A spacer is needed between a drone's leg fork and the plate that carries the leg's drive, holding them 16 mm apart. Measure along the line of two 4 mm dowels that it holds, starting at the first: the second is at 28 mm, and M3 screws pass from plate to fork at 7 and 20 mm. The dowels stick out of both faces and slide into reamed holes of the two neighbours. On landing each carries up to 870 N sideways. A 12 mm rail runs past with its axis at 12.9 mm along and 10.8 mm to one side; on the other side a 9 mm clip is centred at −2.5 mm and 8.9 mm off the line. Two go into each aircraft, 1,000 a year.

Rail and clip leave a lane just over 9 mm wide, so the block is a plain bar 8 mm wide, 36 mm long and 16 mm high. It is sawn from 6061 aluminium flat stock; nothing about its outside calls for more.

The accuracy is in the two dowel seats. They are spotted, drilled and reamed to 3.97 mm in one set-up of the mill, which holds their 28 mm spacing. The 4 mm dowels press in and stay with the block when the drive is taken off. Each sees 870 / 12.6 = 69 MPa in shear. The seats keep 2 mm of metal at the sides and ends, and are chamfered on the face from which the dowels are pressed.

The screws only clamp the stack, so they run in 3.2 mm clearance holes and leave the sideways load to the dowels.

CAD program (build123d, mm):

```python
"""Servo block. Stands the drive's plate off the leg fork; its two dowels lead the sideways load of a landing from the one into the other."""

from build123d import *

ON_FLOOR = (Align.CENTER, Align.CENTER, Align.MIN)
BLOCK_PITCH = 28
BLOCK_T = 8
BLOCK_L = 16
BLOCK_HOLE = 3.2
BLOCK_SCREWS = [7, 20]
SHEAR_PIN_D = 4
SHEAR_PIN_SEAT = 3.97

with BuildPart() as part:
    with Locations((BLOCK_PITCH / 2, 0)):
        Box(BLOCK_PITCH + BLOCK_T, BLOCK_T, BLOCK_L, align=ON_FLOOR)
    with Locations((0, 0, BLOCK_L), (BLOCK_PITCH, 0, BLOCK_L)):
        CounterSinkHole(SHEAR_PIN_SEAT / 2, SHEAR_PIN_D / 2 + 0.3, counter_sink_angle=90)
    with Locations(*[(x, 0) for x in BLOCK_SCREWS]):
        Hole(BLOCK_HOLE / 2)

result = part.part
```
